A small acetal-and-nylon gear train drives two belts. One of its gears, with a belt pulley on top, idles on a fixed pin that stands on an ABS gearbox cover. Design the pin. Heights are from the cover's top face.

- Cover: through hole, 1.97 mm across and 6.6 long.
- Gear: 4.7 mm between its end faces at the bore. It needs some end play, and must never be clamped. Its bore will be made to suit the pin, up to 4 mm.
- Above the bore the gear has a recess 5 mm across and 1.2 deep.
- A peg of the housing ends at 5.95, over the pin's axis.
- Side load up to 3 N at height 4.2, from belt and teeth; 190 rpm, greased.
- It goes in from above with a simple hand press, at 100,000 a year.

At 100,000 a year a headed steel pin is far cheaper than a turned one, and heading gives all three diameters from one piece of wire.

The 2 mm shank presses 6 mm deep into the cover with 0.03 mm of interference. The journal above it is 3.2 mm across, so a shoulder forms where they meet. The press stops when this shoulder lands on the cover, and the end play no longer depends on the operator: the journal is 5.0 mm long and the gear 4.7, which leaves 0.3.

A 4.6 mm head, 0.9 high, sits in the gear's recess and holds the gear down. Its top ends 0.05 mm under the housing's peg, so the pin cannot creep out of the plastic.

Bending is slight: 3 N × 4.2 mm on a 2 mm shank gives 12.6 / 0.785 = 16 MPa.

CAD program (CadQuery, mm):

```python
"""Twin pin. Its z = 0 is the underside of the head, 5.0 above the cover's top face.

CASE_TOP (the cover's top face) and TOP_GEAR_SEAT (the floor of the gear's recess, with the gear 0.2 clear of the cover)
are heights above the floor that the product stands on.
"""

import cadquery as cq

CASE_TOP = 42.6
PIN_D = 2
TOP_GEAR_SEAT = 47.5
TWIN_PIN_L, TWIN_JOURNAL, TWIN_HEAD = 11, 3.2, 4.6  # its journal ends in a shoulder, which stops on the cover

TWIN_PIN_Z = TOP_GEAR_SEAT + 0.1
TWIN_PIN = [(0, -TWIN_PIN_L), (PIN_D / 2 - 0.2, -TWIN_PIN_L), (PIN_D / 2, 0.4 - TWIN_PIN_L), (PIN_D / 2, CASE_TOP - TWIN_PIN_Z), (TWIN_JOURNAL / 2, CASE_TOP - TWIN_PIN_Z),
            (TWIN_JOURNAL / 2, 0), (TWIN_HEAD / 2, 0), (TWIN_HEAD / 2, 0.6), (TWIN_HEAD / 2 - 0.3, 0.9), (0, 0.9)]

pin = cq.Workplane("XZ").polyline(TWIN_PIN).close().revolve(360, (0, 0), (0, 1))

result = pin
```
